A combat robot's wheel axle screws into a plastic hull. Tightening it must not crush the plastic, and this part carries the clamping force past it. Eight a year.

- Datum: the hull wall's outer face; outward is positive.
- The axle is 5 mm in diameter and passes through.
- A metal M5 insert in the hull, 6 mm outside, has its end at −1.5 mm. The hull's hole in front of it is 7.4 mm.
- A plastic drive rail, 4 mm thick, lies on the wall and must be located and held down at this point. Its hole is 7.05 mm, with a counterbore 11.4 mm across and 1.5 mm deep in the outer face.
- The wheel bearing's inner ring, 6.9 mm outside, starts at +5 mm. Its outer ring turns and must not be touched.
- Tightening torque is 1.5 N m, about 1,500 N of pull.
- Wheels are changed often, with knocks from every side.

The bush spans from insert to bearing, so its length is 1.5 + 5 = 6.5 mm. The axle's pull then runs from metal to metal.

Aluminium 7075-T6 is enough. The smallest area is the contact with the insert, a ring 6 mm outside and 5.05 mm inside. It has 8.2 mm², so 1,500 N gives about 180 MPa.

The end toward the bearing is a nose 6.8 mm across and 1 mm long. It touches only the inner ring and keeps the flange away from the turning outer ring. The flange, 11 mm across and 1.5 mm thick, sits in the rail and holds it to the wall. The 7 mm sleeve locates the rail closely and reaches 1.5 mm into the hull, where 0.2 mm of play all round lets it enter easily.

Sleeve, flange and bore are turned in one chucking, so the axle stays true to the rail. A 0.3 mm chamfer leads the sleeve in; the nose is faced after parting off.

CAD program (CadQuery, mm):

```python
"""Axle bush. Dowels the rail to the chassis and carries the axle's pull (1.5 N m) past their nylon from the inner ring to the insert.
Origin: on the nose's end, 5 mm outside the hull wall's outer face; z points into the hull"""

import cadquery as cq

CHASSIS_X = 53
TYRE_X = 58
AXLE_D = 5
AXLE_INSERT_X = 51.5
COLLAR_D = 6.8
BUSH_D, BUSH_FLANGE_D, BUSH_FLANGE_T, BUSH_PLAY = 7, 11, 1.5, 0.05
RAIL_T = 4
BUSH_NOSE, BUSH_L = TYRE_X - CHASSIS_X - RAIL_T, TYRE_X - AXLE_INSERT_X
LEAD_IN = 0.3

bush = (
    cq.Workplane("XY")
    .circle(COLLAR_D / 2)
    .extrude(BUSH_NOSE)
    .faces(">Z")
    .workplane()
    .circle(BUSH_FLANGE_D / 2)
    .extrude(BUSH_FLANGE_T)
    .faces(">Z")
    .workplane()
    .circle(BUSH_D / 2)
    .extrude(BUSH_L - BUSH_NOSE - BUSH_FLANGE_T)
    .faces(">Z")
    .edges()
    .chamfer(LEAD_IN)
    .faces(">Z")
    .workplane()
    .hole(AXLE_D + BUSH_PLAY)
)

result = bush
```
